- Gives the removable cap of a crane mast something to sit on and screw to, beside the mast's tube.
- Datum: the axis and upper end of the tube, 200 mm square outside with 10 mm walls.
- The cap lies on the tube's end. It is 20 mm thick, 320 mm long in x and 200 mm wide, with 13.5 mm holes at x ±130, y ±40 mm.
- Rope sheaves press the cap down at x +100 mm: 18.6 kN in normal lifting, 44 kN at the hoist's peak.
- There is one ear on each x side. It must not stand out beyond the cap.
- Indoors. 24 a year.

The sheaves press exactly over the tube's outer face, so on the tube alone the cap could rock. An ear flush with the tube's end widens the seat to 155 mm from the axis, and the load falls well inside it.

If the cap bears on the tube's wall and on the screw line, the ear takes about a seventh of the load, 6.3 kN at the peak. At 30 mm from its weld, a plate 140 × 20 mm sees 20 MPa.

The ear is a plain S355 block, 55 × 140 × 20 mm, laser-cut and welded to the tube. Its two holes are tapped M12. The 20 mm thickness matters more for them than for the bending: a 35 mm screw through the cap finds 15 mm of thread.

The part in CadQuery (millimetres):

```python
"""Mast ear: x runs outward from the tube's outer face, 100 mm from its axis, and z upward from the ear's underside, 20 mm below the tube's end."""

import cadquery as cq

BOTH = (-1, 1)
OUTER_W = 200
MAST_CAP_T, MAST_CAP_SCREWS = 20, (130, 40)


def make_mast_ear():
    return (
        cq.Workplane("XY")
        .box(55, 140, MAST_CAP_T, centered=(False, True, False))
        .faces(">Z")
        .workplane(origin=(0, 0, MAST_CAP_T))
        .pushPoints([(MAST_CAP_SCREWS[0] - OUTER_W / 2, s * MAST_CAP_SCREWS[1]) for s in BOTH])
        .hole(12)
    )


result = make_mast_ear()
```
